- Lower half of an exoskeleton's foot; passes the load from four force sensors to the ground.
- Datum: floor level under the ankle; y rearward, z up.
- Rubber sole below, glued on at z = 9. Outline 150 mm wide, from y = -215 to 115.
- Load cells: 30 mm across, seated at z = 17 on (±40, -155) and (±40, 35), each with an M6 stud 7 mm long underneath.
- Upper foot plate: underside at z = 26.5. It may touch nothing but the cells. Four M6 screw heads, 10 mm across, hang under it down to z = 20.5 at (±22, 71) and (±22, 96).
- Sensor amplifier: 56 by 40 mm and 9 mm high, two M3 x 6 screws through its 3 mm feet at (±24, -50). Leads run to it from the cells.
- Load: 1.9 kN, at worst nearly all on one cell.
- Dust and damp from floors.
- 100 a year.

Sensors, amplifier and leads all have to lie between the two plates, so the part is a shallow tray. It is milled from 6061-T6 and anodised against damp.

The floor is 3.5 mm thick, just enough for the 3 mm that the amplifier's screws reach in. A rim 8 mm wide and 14 mm high runs round the outline. It stiffens the floor and keeps coarse dirt off the leads. It ends at z = 23, 3.5 mm under the upper plate, so no force bypasses the cells while the foot stands flat. Left open, this slit would let in dust and splashes, and grit wedged there would carry load past the cells. So a skirt of soft rubber, 0.5 mm thick and 14 mm wide, covers it, glued to the top 6 mm of the rim's outside and loose against the upper plate. At that plate's strap screws, at y = -125 and 8 on both sides, the skirt's upper edge is notched 4 mm deep and 14 mm wide, so that their washers don't clamp it.

Under each cell a boss of 34 mm diameter rises to z = 17. It supports the whole 30 mm base and gives 8 mm of thread for the 7 mm stud. On a level floor the load goes down through the boss, and the floor close round it, into the rubber. But the heel reaches 80 mm behind the rear cells. When it lands first, with 1.9 kN 10 mm from its edge, the tray bends with 121 N m just ahead of the rear bosses. With a rim 4 mm wide that ends at z = 25, 1.5 mm under the upper plate, the section modulus is only 556 mm³. That makes 218 MPa in the rim, against a yield of 275 MPa, and the heel's edge rises about 1.9 mm: the rim meets the upper plate, and force bypasses the cells. Hence the rim of 8 mm that ends at z = 23. It gives 788 mm³, 154 MPa and a rise of 1.6 mm in a gap of 3.5 mm, which leaves 1.9 mm for the bending of the upper plate; its designer is asked to stay within that. With the amplifier's top at z = 21.5, 5 mm is left above it. The skirt is a separate piece and isn't in the model below.

The part in OpenSCAD (millimetres):

```openscad
// Sole plate.

$fn = 192;
eps = 0.01;

TOE_Y = -215;
HEEL_Y = 115;
FOOT_HALF = 75;
SOLE_Z = [9, 23];  // the rim ends 3.5 mm under the upper plate, and a rubber skirt covers the gap
SOLE_FLOOR = 12.5;
RIM = 8;
CELL_D = 30;
CELL_Z = 17;
CELLS = [[-40, -155], [40, -155], [-40, 35], [40, 35]];
TOE_STRAP_Y = -125;
ANKLE_STRAP_Y = 8;
AMPLIFIER_Y = -50;
AMPLIFIER_BOLTS = 24;

// Circles (x, y, radius) down one side of the foot
FOOT = [
    [FOOT_HALF - 45, TOE_Y + 38, 38],
    [FOOT_HALF - 60, TOE_STRAP_Y - 25, 60],
    [FOOT_HALF - 60, ANKLE_STRAP_Y + 22, 60],
    [FOOT_HALF - 47, HEEL_Y - 36, 36]
];

// The outline of a band laid round the circles and their mirror images across x = 0
module wrap(circles, inset = 0) {
    hull()
        for (c = circles, side = [-1, 1])
            translate([side * c[0], c[1]])
                circle(r = c[2] - inset);
}

module pad(z0, z1) {
    translate([0, 0, z0])
        linear_extrude(height = z1 - z0)
            children();
}

module bosses(spots, r, z0, z1) {
    for (spot = spots)
        translate([spot[0], spot[1], z0])
            cylinder(r = r, h = z1 - z0);
}

module holes(spots, d, z0, z1) {
    bosses(spots, d / 2, z0 - eps, z1 + eps);
}

module sole() {
    difference() {
        union() {
            difference() {
                pad(SOLE_Z[0], SOLE_Z[1]) wrap(FOOT);
                // the rim that stays stiffens the heel
                pad(SOLE_FLOOR, SOLE_Z[1] + eps) wrap(FOOT, RIM);
            }
            bosses(CELLS, CELL_D / 2 + 2, SOLE_FLOOR - 1, CELL_Z);
        }
        holes(CELLS, 6, SOLE_Z[0], CELL_Z);
        holes([for (side = [-1, 1]) [side * AMPLIFIER_BOLTS, AMPLIFIER_Y]], 3, SOLE_Z[0], SOLE_FLOOR);
    }
}

sole();
```
